- Closes the open front of a battery box on an outdoor robot, and comes off when the pack is changed.
- The box measures 300 mm wide and 174 mm high outside.
- The pack inside is sealed, and its front is flush with the box's rim. It has four M5 threads, 240 mm apart across and 116 mm apart in height; the lower pair is 24 mm above the box's lower edge, and the pattern is centred across.
- The pack is held by other screws, so the lid carries only itself, hands and splashes.
- It should match the box's orange colour.
- 25 a year.

With a sealed pack behind it, the lid needs neither gasket nor flange. It is a flat sheet that covers the box's full outline, 300 x 174 mm.

Because the pack's front backs it up over most of its area, 1.5 mm of 5052-H32 is stiff enough. It weighs 300 × 174 × 1.5 mm³ × 2.68 g/cm³ = 0.21 kg. The alloy resists the weather if the coating gets scratched.

Four 5.5 mm holes match the pack's M5 threads, with 0.5 mm of play for the pack's position in the box. The corners are rounded to 3 mm, for hands and so that the powder coat holds there. Laser cutting gives outline and holes in one pass, and orange powder coat finishes it.

CAD program (CadQuery, mm):

```python
"""Battery lid."""

import cadquery as cq

CLEAR = {3: 3.4, 4: 4.5, 5: 5.5, 6: 6.6, 8: 9, 10: 11}
SKIN = 1.5
BATTERY = (300, 114, 174)
PACK_BOLTS = [(x, z + BATTERY[2] / 2 - 5) for x in (-120, 120) for z in (-58, 58)]


result = (
    cq.Workplane("XY")
    .box(BATTERY[0], BATTERY[2], SKIN, centered=(True, False, False))
    .edges("|Z")
    .fillet(3)
    .faces(">Z")
    .workplane(origin=(0, 0, SKIN))
    .pushPoints(PACK_BOLTS)
    .hole(CLEAR[5])
)
```
